Dust is drawn off the floor across the width of a robot's rear tool, and this part gathers the air and leads it to one hose. The datum is the hose's vertical axis at floor level. A soft cuff, 26 mm deep, starts 54 mm up; its mouth is a loose 32.5 mm, and its last 10 mm grip with a 31 mm bore. The tool's cover above has screw bosses for 2.9 mm screws at ±80 and ±215 mm sideways, 34 mm aft, and inside it is 515 mm wide with 43 mm of headroom from the floor. A 34 mm hole in it, round the hose's axis, leads up to the cuff. A mop begins 41 mm aft. A soft wiping lip is bonded into the open underside, which stays 8 mm above the floor. A blocked inlet can bring 15 kPa of suction; grit and damp are normal. Yearly need: 4,000.

A long hood with a spout is a natural moulding, and 4,000 a year carry the tool. ABS is stiff enough: the underside is open, so the side walls hang free from the roof, up to 32 mm deep, and 15 kPa bend their 2.5 mm root to about 7 MPa, where ABS yields at some 40 MPa.

The hood is 492 mm long. Its roof rises from 22 mm above the floor at the ends to 42 mm in the middle, because the channel collects more air on its way to the spout. The plan also bulges forward there, to give the spout room.

The spout tapers from 32.3 to 31.6 mm and ends 80 mm up. That fills the cuff's 26 mm depth and stretches its bore by about 2%, which holds it without a clip. The taper also frees it from the mould.

Four ears, 2 mm thick, take the screws outside the air channel, so no screw hole leaks. They end 1 mm before the mop.

CAD program (build123d, mm):

```python
"""Nozzle. x runs sideways, y forward and z up from the floor; the hose's axis stands at x = 0, y = -186.
Of the robot's screws in FIXINGS, only those named "nozzle" hold this part."""

import math
from collections import namedtuple
from functools import cache
from build123d import *

SIDES = (-1, 1)
UP, DOWN, FORE, AFT, LEFT, RIGHT = (0, 0, 1), (0, 0, -1), (0, 1, 0), (0, -1, 0), (-1, 0, 0), (1, 0, 0)
WALL = 3
THIN = 2.5
Plan = namedtuple("Plan", "half taper rear rear_bow rear_corner front front_bow front_corner")
GREY = Plan(239.3, -0.6, -200, 1000, 112, 334, 750, 125)
SKIRT = Plan(242, 0, -198, 1000, 112, 424, 700, 140)
FLAT = Plan(231, 0, -193, 989, 101, 342, 689, 129)
LEAN = ((100, -1), (380, 11), (660, 38))  # height, and how far the skin has leant in there
CREASE_Z = 124
FLAT_Z = 165
DECK_Z = 622
SONAR_Z = 246
SOCKET_Y = 123
SOCKET_BOSSES = ((-26, 13), (26, -13), (-26, -13), (26, 13))
SOCKET_SCREWS = SOCKET_BOSSES[:2]
WINDOW_Z = 338
PORT_Z = 212
PORT_Y = -196
SEAM_Y = 7.5
LID_PIN = 10
LID_PIN_Z = 650
DECK_SCREW_X = 178
LIDS = {"front": 1, "rear": -1}
LID_HINGE_X = 154
FOOT_HOLES = (-2.5, 17)
ARM_HOLES = (30, 72)
TOP_EYE_Y = 125
POD_TILT = 25
POD_DEPTH = 21
POD = Plane((0, 343.5, 567), LEFT, (0, math.cos(math.radians(POD_TILT)), math.sin(math.radians(POD_TILT))))
POD_SCREWS = [(s * 70, v) for s in SIDES for v in (-25, 55)]
CHASSIS_Z = 139
FLOOR_Z = 144
NOSE_Z = 85
PLATE = 3
FRAME_X, FRAME_TOP, TRAY_Z, SHELF_Z, BULKHEAD_Y, REAR_Y, RAIL_Y, RAIL_Z = 194, 619, 210, 345, 218, -158, 283, 597
DRAIN_AT = (-125, -112)
COCK_AT = (-55, -168)
HOLDER_T = 4
BATTERY_HALF = 75
BATTERY_Y = (-85, 171)
STRAP_Y = 45
BATTERY_STOP_X = 58
BATTERY_GAP = 4
DRIP_X = (-158, -102)
DRIP_T = 1.5
BOARD_HOLES = [(u * 60, v * 40) for u in SIDES for v in SIDES]
BOARD_AT = {"Power board": (-115, 310), "Driver board": (115, 310), "Control board": (60, 415)}
COMPUTER_AT, SERVO_AT, DOSER_AT, LIDAR_Y, POST_Y = (-100, 415), (-128, 80), (85, 308), 295, 290
WHEEL_R = 68
AXLE_X = 172
HUB_Z = (6, 55)
RIM_SCREWS = 57
BRAKE_SCREWS = 36
BRAKE_SEAT = -6
CASTER_X = 55
CASTER_Y = 345
BRUSH_X = 178
BRUSH_Y = 356
ROLLER_Y = (170, 242)
HOOD_Z = 84
HOOD_HALF = 203
MOTOR_AT = (99.5, 116)
HATCH_X, HATCH_Y, SPRAY_Y, RISER_AT = -219, (96, 275), 262, (150, 156)
SPRAY_CLIPS = [(x, SPRAY_Y) for x in (-165, 15, 165)] + [(174.5, RISER_AT[1])]
SKIRT_SCREWS = [(sum(HATCH_Y) / 2 + 38 * k, 11) for k in range(-2, 3)]
BLOCK_SCREW_Z = 69
JACK_Y = {"deck": 196, "tool": -115}
GUARD_Y = (112, 264)
HEAD_HALF = 260
SPIGOT_Y = -186
SOLE_Z = 8
END_SCREW = (-255, 22)
LATCH_AT = (135, -180)
LATCH_Z = (62, 82)


def shape(*corners):
    """A closed outline through (u, v) or (u, v, radius)."""
    points, runs = [Vector(c[0], c[1]) for c in corners], []
    for k, corner in enumerate(corners):
        p, r = points[k], corner[2] if len(corner) > 2 else 0
        a, b = (points[k - 1] - p).normalized(), (points[(k + 1) % len(points)] - p).normalized()
        half = math.acos(max(-1, min(1, a.dot(b)))) / 2
        runs.append((p + a * (r / math.tan(half)), p + (a + b).normalized() * (r / math.sin(half) - r), p + b * (r / math.tan(half))) if r > 0 else (p,))
    edges = []
    for run, after in zip(runs, runs[1:] + runs[:1]):
        edges += [Edge.make_three_point_arc(*run)] if len(run) == 3 else []
        edges += [Edge.make_line(run[-1], after[0])] if (after[0] - run[-1]).length > 1e-6 else []
    face = Face(Wire(edges))
    return face if face.normal_at().Z > 0 else shape(*corners[::-1])


def both(*corners):
    """An outline that is symmetric about v, from its right half."""
    return shape(*corners, *((-c[0], *c[1:]) for c in corners[::-1]))


def rect(u0, u1, v0, v1, r=0):
    return shape((u0, v0, r), (u1, v0, r), (u1, v1, r), (u0, v1, r))


def oblong(w, h, r=0, at=(0, 0), grow=0):
    return rect(at[0] - w / 2 - grow, at[0] + w / 2 + grow, at[1] - h / 2 - grow, at[1] + h / 2 + grow, r and r + grow)


def disc(d, at=(0, 0)):
    return Face(Wire.make_circle(d / 2, Plane((*at, 0))))


def ring(count, r, start=0):
    return [(r * math.cos(math.radians(start + k * 360 / count)), r * math.sin(math.radians(start + k * 360 / count))) for k in range(count)]


def shrunk(face, by):
    return Face(face.outer_wire().offset_2d(-by, kind=Kind.INTERSECTION)) if by else face


PLANES = {"x": Plane.YZ, "y": Plane.XZ, "z": Plane.XY}  # sketches are in (y, z), (x, z) and (x, y)


def prism(face, on, a, b, draft=0):
    """The sketch drawn out from a to b along an axis, or along a plane's normal; it narrows toward b."""
    plane, sign = (PLANES[on], -1 if on == "y" else 1) if isinstance(on, str) else (on, 1)
    start, way = face.moved(plane.offset(a * sign).location), plane.z_dir * ((b - a) * sign)
    start = start if start.normal_at().dot(way) > 0 else -start
    return Solid.extrude_taper(start, way, draft) if draft else Solid.extrude(start, way)


def pad(faces, on, a, b, draft=0, mode=Mode.ADD):
    add([prism(face, on, a, b, draft) for face in (faces if isinstance(faces, list) else [faces])], mode=mode)


def trim(face, on, a=-800, b=800, draft=0):
    pad(face, on, a, b, draft, Mode.INTERSECT)


def cut(solids):
    add(solids, mode=Mode.SUBTRACT)


def spot(at, z_way=UP, x_way=None):
    return (Plane(at, x_way, z_way) if x_way else Plane(at, z_dir=z_way)).location


def point(place, *local):
    """Where a point of a placed piece or a plane lies in the product."""
    return tuple(((place.location if isinstance(place, Plane) else place) * Pos(*local)).position)


def bores(name, d, start=-0.01, end=None, draft=0, place=Location()):
    """Rounds along each screw of a fixing, measured from under its head; place is where the piece stands."""
    size, way, points = FIXINGS[name]
    end = float(size.split("x")[1]) + 1.5 if end is None else end
    return [prism(disc(d), Plane(at, z_dir=way), start, end, draft).moved(place.inverse()) for at in points]


def holes(name, d, start=-0.01, end=None, draft=0, place=Location()):
    cut(bores(name, d, start, end, draft, place))


def lean(z):
    return sum(v * math.prod((z - b) / (a - b) for b, _ in LEAN if b != a) for a, v in LEAN)


def facing(x, y, z, out):
    """The plane that touches the leaning skin there: u level, v upward."""
    return Plane((x, y, z), (-out[1], out[0], 0), (*out, lean(z + 0.5) - lean(z - 0.5)))


def on_flank(side, y, z, p=GREY):
    a = math.radians(p.taper)
    return facing(side * (p.half + y * math.tan(a) - lean(z)), y, z, (side * math.cos(a), -math.sin(a)))


SOCKET = on_flank(1, SOCKET_Y, SONAR_Z)
NOSE = Plane((0, (SKIRT.front - 1.5 + FLAT.front) / 2, (CREASE_Z + FLAT_Z) / 2), LEFT, (0, FLAT_Z - CREASE_Z, SKIRT.front - 1.5 - FLAT.front))
WHEELS = [spot((s * AXLE_X, 0, WHEEL_R), (s, 0, 0), UP) for s in SIDES]
CAMERAS = [NOSE.offset(-31).location, spot((0, POST_Y, WINDOW_Z), FORE, UP)]
BOARDS = {name: spot((x, BULKHEAD_Y + 8, z), FORE, LEFT) for name, (x, z) in BOARD_AT.items()}
BRUSHES = [spot((s * BRUSH_X, BRUSH_Y, 0), UP, (s, 0, 0)) for s in SIDES]
HATCH_HINGES, LEAF_HOLES = [Pos(HATCH_X - 4, y, HOOD_Z + 4) * Rot(0, 0, -90) for y in (HATCH_Y[0] + 22, HATCH_Y[1] - 22)], [(s * 9, 26) for s in SIDES]
TABS = [on_flank(side, 61 + side * 11, 300) for side in SIDES]
FIXINGS = {
    "base": ("TAPPING 4.2x19", UP, [(s * x, y, CHASSIS_Z) for s in SIDES for x, y in ((183, -130), (185, 287), (110, 287))]),
    "facet": ("ISO7380 M4x8", AFT, [(x, RAIL_Y + WALL, RAIL_Z) for x in (-100, 0, 100)]),
    **{f"tab {k}": ("ISO10642 M3x8", tuple(-tab.z_dir), [point(tab, 0, v, -0.3) for v in (-15, 15)]) for k, tab in enumerate(TABS, 1)},
    "wrap": ("ISO7380 M4x8", FORE, [(s * 138, REAR_Y - WALL, z) for s in SIDES for z in (240, 462)]),
    "panel": ("ISO7380 M4x8", FORE, [(s * x, REAR_Y - WALL, z) for s in SIDES for x, z in ((114, 185), (142, 384))] + [(0, REAR_Y - WALL, 370)]),
    "port": ("TAPPING 2.9x13", FORE, [(s * 48, PORT_Y - THIN, PORT_Z) for s in SIDES]),
    "socket": ("TAPPING 2.9x9.5", tuple(-SOCKET.z_dir), [point(SOCKET, u, v, -7.9) for u, v in SOCKET_SCREWS]),
    "deck": ("ISO7380 M4x8", DOWN, [(s * x, y, DECK_Z) for s in SIDES for x, y in ((159, -66), (159, -40), *((DECK_SCREW_X, y) for y in (66, 135, 200)))]),
    **{f"{lid} hinges": ("ISO7380 M4x8", DOWN, [(s * DECK_SCREW_X, SEAM_Y + way * (LID_PIN + y), DECK_Z) for s in SIDES for y in FOOT_HOLES]) for lid, way in LIDS.items()},
    **{f"{lid} arms": ("TAPPING 2.9x13", UP, [(s * LID_HINGE_X, SEAM_Y + way * (LID_PIN + y), LID_PIN_Z - 7.5) for s in SIDES for y in ARM_HOLES]) for lid, way in LIDS.items()},
    "blocks": ("TAPPING 4.2x16", UP, [(s * 177, y, FRAME_TOP - PLATE) for s in SIDES for y in (-67, -33)]),
    "handle": ("TAPPING 2.9x13", UP, [(s * x, y, DECK_Z) for s in SIDES for x, y in ((178, 50), (178, 110), (178, 175), (160, 239), (45, 259))]),
    "pod": ("ISO7380 M3x8", tuple(-POD.z_dir), [point(POD, *at, 5 - POD_DEPTH) for at in POD_SCREWS]),
    "top eye": ("TAPPING 2.9x13", UP, [(s * 22, TOP_EYE_Y, 643) for s in SIDES]),
    "latches": ("TAPPING 4.2x32", DOWN, [(s * LATCH_AT[0], LATCH_AT[1], LATCH_Z[1] + 1.3) for s in SIDES]),
    "nozzle": ("TAPPING 2.9x13", UP, [(x, -220, SOLE_Z) for x in (-215, -80, 80, 215)]),
    **{f"head end {k}": ("TAPPING 4.2x13", (-s, 0, 0), [(s * (HEAD_HALF - 0.3), *END_SCREW)]) for k, s in enumerate(SIDES, 1)},
    "well": ("TAPPING 2.9x13", DOWN, [(s * 134, 263, DECK_Z) for s in SIDES]),
    "frame": ("ISO7380 M5x8", DOWN, [(s * 176, y, FLOOR_Z + PLATE) for s in SIDES for y in (-64, 42)]),
    "rear feet": ("ISO7380 M5x8", DOWN, [(s * 120, REAR_Y - 11, FLOOR_Z + PLATE) for s in SIDES]),
    "rear frame": ("ISO7380 M4x8", FORE, [(s * 112, REAR_Y, SHELF_Z - 20) for s in SIDES]),
    "strap": ("ISO7380 M5x8", DOWN, [(s * (BATTERY_HALF + BATTERY_GAP + 15), STRAP_Y, FLOOR_Z + 2) for s in SIDES]),
    "battery stops": ("ISO7380 M5x8", DOWN, [(s * BATTERY_STOP_X + u * 9, BATTERY_Y[0] - 15, FLOOR_Z + PLATE) for s in SIDES for u in SIDES]),
    "casters": ("ISO7380 M5x8", UP, [(s * CASTER_X + u * 22, CASTER_Y + v * 22, NOSE_Z - 3) for s in SIDES for u in SIDES for v in SIDES]),
    "brush motors": ("ISO7380 M3x10", UP, [point(at, u, v, NOSE_Z) for at in BRUSHES for u, v in ((-26, -9), (-26, 9), (8, 9))]),
    "jacks": ("ISO7380 M5x8", DOWN, [(s * 25, y, FLOOR_Z + 3) for y in JACK_Y.values() for s in SIDES]),
    "servo drive": ("ISO7380 M4x6", DOWN, [(SERVO_AT[0], SERVO_AT[1] + s * 72, FLOOR_Z + 2) for s in SIDES]),
    "drip hood": ("ISO7380 M4x6", DOWN, [(DRIP_X[0] - 12, y, FLOOR_Z + DRIP_T) for y in (75, 135)]),
    "cock holder": ("ISO7380 M4x8", DOWN, [(COCK_AT[0] + s * 12, -129, FLOOR_Z + HOLDER_T) for s in SIDES]),
    "drain pump": ("ISO7380 M4x6", DOWN, [(DRAIN_AT[0], DRAIN_AT[1] + s * 34, FLOOR_Z + 2) for s in SIDES]),
    "doser": ("ISO7380 M4x8", LEFT, [(FRAME_X, DOSER_AT[0] + s * 15, DOSER_AT[1]) for s in SIDES]),
    "lidar": ("ISO7380 M3x8", UP, [(s * 29, LIDAR_Y, TRAY_Z - 4) for s in SIDES]),
    "nose camera": ("ISO7380 M3x6", tuple(-NOSE.z_dir), [point(CAMERAS[0], s * 41, 0, 3) for s in SIDES]),
    "front camera": ("ISO7380 M3x6", AFT, [point(CAMERAS[1], s * 41, 0, 3) for s in SIDES]),
    "boards": ("ISO7380 M3x6", AFT, [point(at, u, v, 1.6) for at in BOARDS.values() for u, v in BOARD_HOLES]),
    "computer": ("ISO7380 M3x8", AFT, [(COMPUTER_AT[0] + s * 62, BULKHEAD_Y + 4, COMPUTER_AT[1]) for s in SIDES]),
    **{f"rim {k}": ("ISO7380 M3x8", (-s, 0, 0), [point(at, u, v, HUB_Z[1] + 2) for u, v in ring(6, RIM_SCREWS)]) for k, (s, at) in enumerate(zip(SIDES, WHEELS), 1)},
    **{f"brake {k}": ("ISO4762 M4x20", (-s, 0, 0), [point(at, u, v, BRAKE_SEAT) for u, v in ring(3, BRAKE_SCREWS, 60)]) for k, (s, at) in enumerate(zip(SIDES, WHEELS), 1)},
    "roller motor": ("ISO7380 M4x8", LEFT, [(HOOD_HALF + 3, MOTOR_AT[0] + u, MOTOR_AT[1] + v) for u, v in ring(4, 20, 45)]),
    "hatch": ("ISO7380 M3x6", DOWN, [point(at, *hole, -2) for at in HATCH_HINGES for hole in LEAF_HOLES]),
    "skirt": ("ISO7380 M3x4", RIGHT, [(HATCH_X - 2, *at) for at in SKIRT_SCREWS]),
    "brush hubs": ("ISO7380 M3x10", UP, [point(at, 0, 0, 57.5) for at in BRUSHES]),
    "end blocks": ("ISO7380 M4x8", RIGHT, [(-HOOD_HALF - 6, y, BLOCK_SCREW_Z) for y in ROLLER_Y]),
    "guard": ("ISO7380 M3x4", LEFT, [(HOOD_HALF + 4, y + s * 9, 26) for s, y in zip(SIDES, GUARD_Y)]),
    "spray clips": ("ISO7380 M3x4", DOWN, [(*at, HOOD_Z + 2) for at in SPRAY_CLIPS]),
}
NOZZLE = ((246, -214, 8), (246, -182, 8), (60, -180, 20), (22, -165, 12))


def nozzle_body(inset=0):
    with BuildPart() as part:
        pad(shrunk(both(*NOZZLE), inset), "z", SOLE_Z - inset, 44, 2)
        trim(shrunk(both((260, -5), (260, 21), (25, 42, 30)), inset), "y")
        pad(disc(32.4 - 2 * inset, (0, SPIGOT_Y)), "z", 35, 80 + inset, 0.5)
    return part.solid()


@cache
def make_nozzle():
    with BuildPart() as part:
        add(nozzle_body())
        pad([oblong(12, 14, 3, (x, y + 1)) for x, y, _ in FIXINGS["nozzle"][2]], "z", SOLE_Z, SOLE_Z + 2)
        cut(nozzle_body(THIN))
        holes("nozzle", 3.2)
    return part.part


result = make_nozzle()
```
